The angle gauge of a drilling machine slides along the table on a flat bar. A pointer must stand above the bar to show the angle on a swivelling scale plate.

- Datum: an M5 thread through the bar, at its top face. The bar is 12 mm wide and 8 mm thick, and its top lies 0.1 mm above the table.
- The pointer, 1 mm sheet with a 5.5 mm hole, lies level, 21 mm above the bar and over the thread.
- The scale plate's round edge passes 19 mm from the datum, on the far side.
- A bought dowel pin, 8 x 30 mm, points along the bar toward the operator. Its axis is 12 mm above the bar, and 22 mm of it stands free.
- Only light hand loads.
- Dusty shop, 300 a year.

One screw should hold both the pointer and its support, so the support is a solid block with a 5.5 mm hole straight through. An M5 x 30 screw passes the 1 mm pointer and the 21 mm block and leaves 8 mm of thread, the bar's full thickness.

The block is 16 mm wide and 30 mm long. It overhangs the bar by 2 mm on each side, but rests on the bar's top and so stays off the table. Its far end is 15 mm from the screw, 4 mm short of the swinging scale plate.

The pin's hole is 8 mm deep and bored to 7.98 mm, so the dowel is pressed in and needs no screw. Its bottom lies 4.25 mm short of the screw's hole, which leaves room for the drill's point.

It is sawn from S235 bar, milled, drilled, tumbled and blackened.

The model, in FreeCAD:

```python
"""Pointer block."""

import FreeCAD as App
import Part
from FreeCAD import Vector

DRIVEN = 0.02
BLOCK_H = 21
BLOCK_PIN = 12

post = Part.makeBox(16, 30, BLOCK_H, Vector(-8, -15, 0))
bore = Part.makeCylinder(5.5 / 2, BLOCK_H, Vector(0, 0, 0))
pin_hole = Part.makeCylinder(
    (8 - DRIVEN) / 2, 8, Vector(0, -15, BLOCK_PIN), Vector(0, 1, 0)
)
post = post.cut(bore).cut(pin_hole)

result = post
Part.show(result)
```
